- This piece joins the clear dome of an underwater robot to its hull and carries the inner chassis. Both joints keep water out at 1 m.
- Datum: the hull's front face, + toward the nose; x across, z up.
- Hull: bore 84 mm for 9 mm, flared over its first 2 mm to 85.1 mm at the face, then a ramp to 82.5 mm. At −5.5 mm, four M3 holes at 45° to the vertical and two M4 holes at the sides.
- Clamp ring: bore 85.3 mm, rear face at 0, where it meets the hull and stops this piece, four M3 holes at +4.5 mm, same 45° angles.
- Dome: flange 85 mm across, resting at +9; bore 75 mm with 1° of draft, to +22.
- Chassis bracket: face at −24, two M3 screws at x = ±34, z = −8. Its tray enters the middle, 30 mm wide at z = −22.
- Circuit board: four M3 studs on a 52 mm circle at 45°, from the front. A 26 × 6 mm plug passes through.
- Each M4 screw may pull 300 N.
- 150 a year.

Two sealed joints on one axis call for a turned part. Acetal takes threads, turns to a smooth groove and hardly swells in water.

The rear spigot is 24 mm long: 83.8 mm across under the screws, then 1.5 mm smaller where two grooves hold 2.5 mm O-rings. The screw holes therefore stay outside the seals. A third groove seals the dome on a 74.3 mm spigot. Under the dome's flange a step, 2 mm deep and 1.5 mm wide, gives a screwdriver a place to pry.

The bore is 61 mm, which lets the tray's end in. All radial holes are blind and leave more than 1.5 mm under the drill point. The side holes, 5 mm across and 8 mm deep, take brass M4 inserts for the 300 N pull.

At the front an 8 mm web carries the tapped board holes, which may run through, since both sides are dry. Its 40 mm hole passes the plug.

CAD program (CadQuery, mm):

```python
"""Collar."""

import math
import cadquery as cq

M3 = 3
M3_CORE = 2.5
TAP_DEPTH, CORE_DEPTH = 8, 9  # blind M3 holes
ARM_INSERT_D = 5
ARM_INSERT_HOLE = 8
DRILL_POINT = 118
GROOVE_DEPTH = 1.95
GROOVE_W = 3.3
EDGE = 0.5
HULL_D = 90
WALL = 3
HULL_BORE = HULL_D - 2 * WALL
SPIGOT_L, SPIGOT_PLAY, SCREW_SETBACK = 24, 0.2, 5.5
GROOVES_AT = (12.5, 17.5)  # from the spigot's shoulder
LEAD_L, LEAD_ANGLE = 2, 15  # lead-in for the O-rings
LEAD = LEAD_L * math.tan(math.radians(LEAD_ANGLE))
SCREW_LAND, RELIEF = 9, 0.75  # the screw holes lie in a mouth that is wider than the O-rings; a ramp beyond them leads to the seal bore
RAMP_L = RELIEF / math.tan(math.radians(LEAD_ANGLE))
HULL_SEAL = HULL_BORE - 2 * RELIEF
SCREW_ANGLES, ARM_ANGLES = (45, 135, 225, 315), (90, 270)  # from the top, toward +x
PRY_DEPTH = 1.5
LAND_D, LAND_L, LAND_STEP = 85, 9, 2  # the step leaves a gap under the dome's flange to pry in
DOME_BORE = 75
DOME_SKIRT = 13
DOME_PLAY = 0.7
DOME_GROOVE = 5.5
COLLAR_BORE, WEB_T, WEB_HOLE = 61, 8, 40
WING_SCREWS = [(-34, -8), (34, -8)]
CONTROL_PCD = 52
CONTROL_HOLES = [(CONTROL_PCD / 2 * math.sin(math.radians(a)), CONTROL_PCD / 2 * math.cos(math.radians(a))) for a in SCREW_ANGLES]


def outline(points):
    """A closed outline."""
    return cq.Workplane("XY").polyline(points).close()


def radial(tool, r, y, angles):
    """Copies of a tool round the collar, z pointing outward."""
    return [tool.translate((0, y, r)).rotate((0, 0, 0), (0, 1, 0), a) for a in angles]


def spigot(bore, shoulder, way):
    """A spigot's outline from its end to its shoulder."""
    r, end, land = (bore - SPIGOT_PLAY) / 2, shoulder + way * SPIGOT_L, shoulder + way * (SCREW_LAND - EDGE)
    return [(r - RELIEF - LEAD, end), (r - RELIEF, end - way * LEAD_L), (r - RELIEF, land + way * RAMP_L), (r, land), (r, shoulder)]


def grooves(shoulder, way):
    """The middles of a spigot's two O-ring grooves."""
    return [shoulder + way * (at + GROOVE_W / 2) for at in GROOVES_AT]


def cut_grooves(body, bore, middles):
    for y in middles:
        root, a, b = bore / 2 - GROOVE_DEPTH, y - GROOVE_W / 2, y + GROOVE_W / 2
        ring = outline([(root, a), (bore / 2, a), (bore / 2, b), (root, b)]).revolve(360, (0, 0, 0), (0, 1, 0))
        body = body.cut(ring)
    return body


def drill(d, depth):
    """A blind hole with the cone under it, down from the origin."""
    tip = depth + d / 2 / math.tan(math.radians(DRILL_POINT / 2))
    return (
        cq.Workplane("XZ")
        .polyline([(0, 0), (d / 2, 0), (d / 2, -depth), (0, -tip)])
        .close()
        .revolve(360, (0, 0, 0), (0, 1, 0))
    )


COLLAR_END = LAND_L + DOME_SKIRT
COLLAR_GROOVE = LAND_L + DOME_GROOVE + GROOVE_W / 2
COLLAR_REAR = spigot(HULL_BORE, 0, -1) + [(LAND_D / 2, 0)]
COLLAR_FRONT = [((DOME_BORE - DOME_PLAY) / 2 - LEAD, COLLAR_END), ((DOME_BORE - DOME_PLAY) / 2, COLLAR_END - LEAD_L), ((DOME_BORE - DOME_PLAY) / 2, LAND_L),
                (LAND_D / 2 - LAND_STEP, LAND_L), (LAND_D / 2 - LAND_STEP, LAND_L - PRY_DEPTH), (LAND_D / 2, LAND_L - PRY_DEPTH)]
COLLAR_INSIDE = [(COLLAR_BORE / 2 + EDGE, -SPIGOT_L), (COLLAR_BORE / 2, EDGE - SPIGOT_L), (COLLAR_BORE / 2, COLLAR_END - WEB_T),
                 (WEB_HOLE / 2 + EDGE, COLLAR_END - WEB_T), (WEB_HOLE / 2, COLLAR_END - WEB_T + EDGE), (WEB_HOLE / 2, COLLAR_END)]

collar = outline(COLLAR_REAR + COLLAR_FRONT[::-1] + COLLAR_INSIDE[::-1]).revolve(360, (0, 0, 0), (0, 1, 0))
collar = cut_grooves(collar, HULL_SEAL, grooves(0, -1))
collar = cut_grooves(collar, DOME_BORE, [COLLAR_GROOVE])

screw_hole = drill(M3_CORE, CORE_DEPTH).union(cq.Workplane("XY").circle(M3 / 2).extrude(-TAP_DEPTH))
arm_hole = drill(ARM_INSERT_D, ARM_INSERT_HOLE)
for tool in (
    radial(screw_hole, (HULL_BORE - SPIGOT_PLAY) / 2, -SCREW_SETBACK, SCREW_ANGLES)
    + radial(screw_hole, LAND_D / 2, LAND_L / 2, SCREW_ANGLES)
    + radial(arm_hole, (HULL_BORE - SPIGOT_PLAY) / 2, -SCREW_SETBACK, ARM_ANGLES)
):
    collar = collar.cut(tool)

# tray bracket
rear = cq.Workplane("XZ", origin=(0, -SPIGOT_L, 0)).pushPoints(WING_SCREWS)
collar = collar.cut(rear.circle(M3 / 2).extrude(-TAP_DEPTH)).cut(rear.circle(M3_CORE / 2).extrude(-CORE_DEPTH))

# board pillars
front = cq.Workplane("XZ", origin=(0, COLLAR_END, 0)).pushPoints(CONTROL_HOLES)
collar = collar.cut(front.circle(M3 / 2).extrude(WEB_T + 1))

result = collar
```
